On each side of a farm robot two wheel arms swing on one fixed, hardened steel shaft. Each arm has two aluminium side plates, and the plates of the two arms interleave. Each plate needs a bearing.
- Shaft: 29.9 mm.
- Plate: 10 mm thick, bored 36 H7.
- Neighbouring plates repeat every 13 mm, which leaves a 3 mm gap. The bearings must also keep the plates apart.
- A rubber ring of 42 mm bore sits in each gap and needs something to sit on.
- Motion: slow rocking through about 12°, never a full turn.
- Radial load: up to 5.5 kN, when the robot skids round.
- Grease arrives along a groove in the shaft. Mud and water outside.
- Yearly need: 80.

Rolling bearings wear dents into their tracks when they only rock. A greased plain bush of phosphor bronze suits slow rocking on a hard shaft.

The bore is 30 mm, and 11.9 mm of its length bears after the chamfers: 5,500 / (30 × 11.9) = 15 MPa, which is moderate for this bronze. The outside is 36.06 mm, for a press fit in the plate.

A flange 42 mm across and 2.5 mm thick keeps the plates apart and carries the rubber ring. The bush is 12.9 mm long in all, so its tail stands 0.4 mm out of the plate and meets the next bush's flange, or a steel shim, with 0.1 mm of play. The aluminium plates never touch.

Outside and bore are turned in one chucking, so they are concentric.

The part in CadQuery (millimetres):

```python
"""Pivot bush."""

import cadquery as cq

EDGE = 0.5
ARM_STAGGER = 13
PIVOT_D = 30
STACK_PLAY = 0.1
BUSH_D, BUSH_TIGHT, BUSH_FLANGE_D, BUSH_FLANGE = 36, 0.06, 42, 2.5
BUSH_L = ARM_STAGGER - STACK_PLAY

b, r, f, top = PIVOT_D / 2, (BUSH_D + BUSH_TIGHT) / 2, BUSH_FLANGE_D / 2, BUSH_L - BUSH_FLANGE

# Half the section of a round piece: radius, height.
result = (
    cq.Workplane("XZ")
    .polyline([
        (b + EDGE, -BUSH_FLANGE),
        (f, -BUSH_FLANGE),
        (f, 0),
        (r, 0),
        (r, top - EDGE),
        (r - EDGE, top),
        (b + EDGE, top),
        (b, top - EDGE),
        (b, EDGE - BUSH_FLANGE),
    ])
    .close()
    .revolve(360, (0, 0, 0), (0, 1, 0))
)
```
